Warm air from a robot's electronics leaves through a 76 mm round opening in a painted 2 mm side wall. Directly behind it sits a 70 mm square fan with M4 inserts on a 61.5 mm square, centred on the opening. We need a cover for the outside that keeps fingers (12 mm test finger) off the blades and passes the fan's air. The same screws should hold cover, wall and fan together. It faces salt spray and blown sand, and 30 are wanted a year.

A flat disc does the job, so it is laser-cut from 2 mm 5052 aluminium and painted to match the wall. At 104 mm across it laps the opening by 14 mm all round and leaves 6 mm of metal outside the screw holes.

The air goes through seven slots, each 6 mm wide, half the width of the test finger. They are spaced at 10 mm, which leaves 4 mm bars between them. The width of the slots keeps fingers out, not the width of the bars. Five such slots at 15 mm, with 9 mm bars, would guard no better and would free only 1,800 mm², 40% of the opening's 4,500 mm², which throttles the fan more than the fingers call for. The middle slot is 76 mm long, and those to each side 73, 63 and 42. At these lengths they stay within the round opening, stop short of the screws and free about 2,500 mm², 56% of the opening.

Four 4.5 mm holes on the 61.5 mm square let the M4 screws run through cover and wall into the fan.

CAD program (OpenSCAD, mm):

```openscad
// Vent grille.

$fn = 192;

SKIN = 2;  // aluminium covers
CLEAR_4 = 4.5;
VENT_D = 104;
FAN_HOLES = 61.5;
FAN_SCREWS = [for (a = [-1, 1], b = [-1, 1]) [a * FAN_HOLES / 2, b * FAN_HOLES / 2]];

eps = 0.01;

module circles(d, points) {
    for (p = points)
        translate(p)
            circle(d = d);
}

module slot_overall(length, width) {
    hull()
        for (s = [-1, 1])
            translate([s * (length - width) / 2, 0])
                circle(d = width);
}

module grille() {
    linear_extrude(SKIN)
        difference() {
            circle(d = VENT_D);
            for (s = [[0, 76], [10, 73], [-10, 73], [20, 63], [-20, 63], [30, 42], [-30, 42]])
                translate([0, s[0]])
                    slot_overall(s[1], 6);
            circles(CLEAR_4, FAN_SCREWS);
        }
}

grille();
```
